- 120 a year: each vehicle has one for an emergency stop button and one for a brake release handle.
- Job: hold a 22 mm panel control in an open slot of the chassis.
- Datum: top edge of a square cross tube, on the control's centreline. The plate stands against the tube's face, which reaches 50.8 down. The deck is 50.8 above the edge.
- The control's axis is 25.4 above the edge, in the middle of the slot. Its collar is up to 29 across, its nut 27 across flats.
- A valve's foot starts 33 to each side, 25 below the edge.
- Load: a hand force of 100 N on the control. In both places it presses the plate toward the tube.
- In the open: rain, spray, hosing.

Both controls push the plate against its tube, so a flat plate is enough: it bends over the tube's top edge and the rivets see little. 100 N at 25.4 mm, over a width of 56 mm in 1.9 mm sheet, gives about 75 MPa. That is well under half the yield of 5052-H32.

The 56 mm width stays clear of the valves' feet and leaves room round the nut. The plate ends 3 mm below the deck, so the deck does not rest on it.

The control has a 22.5 mm hole, the standard panel size. Two 5.2 mm rivet holes lie 40 mm apart and 19 mm below the tube's edge. Blind rivets suit a closed tube.

One plain outline serves both controls, cut by laser. Black paint protects it outdoors, and suits the brake release. Behind the emergency stop black would be wrong: ISO 13850 asks for a yellow background to the red button. So 60 of the 120 plates a year, those for the stop button, are painted yellow instead. The two differ only in colour, so the fitter must put the yellow one behind the red button.

CAD program (CadQuery, mm):

```python
"""Stop plate. One carries the rear stop button, and one the brake release.

The stop button's plate is painted yellow, the brake release's black.

It lies in the XY plane, y up. Its origin is on the control's axis, 25.4 above the tube's top edge; names that end in _Z are heights over the ground.
"""

import cadquery as cq

THIN = 1.9
SKIN_T = 1.52
TUBE = 50.8
RIVET_HOLE = 5.2
PANEL_HOLE = 22.5  # IEC 60947 panel hole for 22 mm operators
GROUND_CLEARANCE = 140
FLOOR_Z = GROUND_CLEARANCE + SKIN_T
UPPER_Z = FLOOR_Z + TUBE * 3.5
STOP_RIVETS_X = (-20, 20)
STOP_RIVET_Z = 275

places = [0]
rivets_x = STOP_RIVETS_X
rivet_z = STOP_RIVET_Z
margin = STOP_RIVETS_X[1] + 8

left, right, bottom, top = min(places) - margin, max(places) + margin, rivet_z - UPPER_Z - 9, TUBE / 2 - 3

plate = (
    cq.Workplane("XY")
    .polyline([(left, bottom), (right, bottom), (right, top), (left, top)])
    .close()
    .extrude(THIN)
    .edges("|Z")
    .fillet(4)
    .faces(">Z")
    .workplane(origin=(0, 0, 0))
    .pushPoints([(x, 0) for x in places])
    .hole(PANEL_HOLE)
    .pushPoints([(x, rivet_z - UPPER_Z) for x in rivets_x])
    .hole(RIVET_HOLE)
)

result = plate
```
